Two stepper motors in a small gantry each drive a dry nylon rack, module 1 and 20 degrees, through this part. Each motor has a 5 mm shaft that stands 15 mm out of its mounting face, with a flat 2 mm from the axis over the outer 11 mm. The rack is 9 mm wide and starts 12.5 mm from the face on one motor and 14 mm on the other. One motor, 42.3 mm square, rides above a flat surface that lies 8 mm below the tips of the rack's teeth, and must not touch it. The motor gives 0.10 N m running and 0.20 N m at peak, and at least 6 N is wanted at the rack when running. No grease may be used. Two are needed a year.

The size is boxed in from both sides. Half the motor is 21.15 mm, so its axis must stand at least 13.15 mm above the tooth tips, which means a pitch radius over 14.15 mm. For 6 N from 0.10 N m the radius may not pass 16.7 mm. Thirty teeth give 15 mm and 6.7 N.

Acetal runs dry on nylon. At the 13 N peak the teeth see about 6 MPa, little for this plastic.

The rack starts well out from the motor, so an 8.5 mm long hub comes first and the 6.5 mm toothed rim after it. The 5 mm bore is 12.5 mm deep and blind. Two M3 screws at right angles hold the hub, one of them on the flat, each with 6 mm of thread. Hub, rim and bore are turned in one chucking, so the teeth, hobbed on that bore, run true.

The model, in CadQuery:

```python
"""Pinion. Z = 0 is the hub's open end, and +Z points away from the motor. That end stands 4 mm off the mounting face
where the rack starts at 12.5 mm, and 5 mm off it where the rack starts at 14 mm."""

import math
import cadquery as cq

M3 = 3
LEAD_IN = 0.4
MODULE, TEETH, PRESSURE, BACKLASH = 1, 30, 20, 0.15
PITCH, PITCH_R = math.pi * MODULE, MODULE * TEETH / 2
PINION_W = 6.5
HUB_D = 17
HUB_L = 8.5
PINION_BORE_L, PINION_PILOT_D, PINION_PILOT_L = 12.5, 4.8, 13.2
SHAFT_D = 5


def polar(radius, angle):
    return radius * math.cos(angle), radius * math.sin(angle)


def flank_point(radius, side, turn):
    """A point on the flank of the tooth that lies at the angle turn: an involute, and radial below its base circle."""
    pressure = math.radians(PRESSURE)
    roll = math.acos(min(PITCH_R * math.cos(pressure) / radius, 1))
    angle = (PITCH / 2 - BACKLASH) / (2 * PITCH_R) + math.tan(pressure) - pressure - math.tan(roll) + roll
    return polar(radius, turn + side * angle)


root, tip, start = PITCH_R - 1.25 * MODULE, PITCH_R + MODULE, PITCH_R * math.cos(math.radians(PRESSURE))
radii = [start + (tip - start) * k / 4 for k in range(5)]
step = 2 * math.pi / TEETH

teeth = cq.Workplane("XY", origin=(0, 0, HUB_L)).moveTo(*flank_point(root, -1, 0))
for k in range(TEETH):
    turn = k * step
    teeth = (
        teeth.lineTo(*flank_point(start, -1, turn))
        .spline([flank_point(r, -1, turn) for r in radii[1:]], includeCurrent=True)
        .threePointArc(polar(tip, turn), flank_point(tip, 1, turn))
        .spline([flank_point(r, 1, turn) for r in radii[-2::-1]], includeCurrent=True)
        .lineTo(*flank_point(root, 1, turn))
        .threePointArc(polar(root, turn + step / 2), flank_point(root, -1, turn + step))
    )
teeth = teeth.close().extrude(PINION_W)

pinion = (
    cq.Workplane("XY")
    .circle(HUB_D / 2)
    .extrude(HUB_L)
    .union(teeth)
    .cut(cq.Workplane("XY").circle(PINION_PILOT_D / 2).extrude(PINION_PILOT_L))
    .cut(cq.Workplane("XY").circle(SHAFT_D / 2).extrude(PINION_BORE_L))  # H7 for the NEMA 17 shaft
    .faces("<Z")
    .edges()
    .chamfer(LEAD_IN)
)
for plane in ("YZ", "ZX"):  # two M3 hub screws; the one on +y bears on the shaft's flat
    pinion = pinion.cut(cq.Workplane(plane, origin=(0, 0, HUB_L / 2)).circle(M3 / 2).extrude(HUB_D))

result = pinion
```
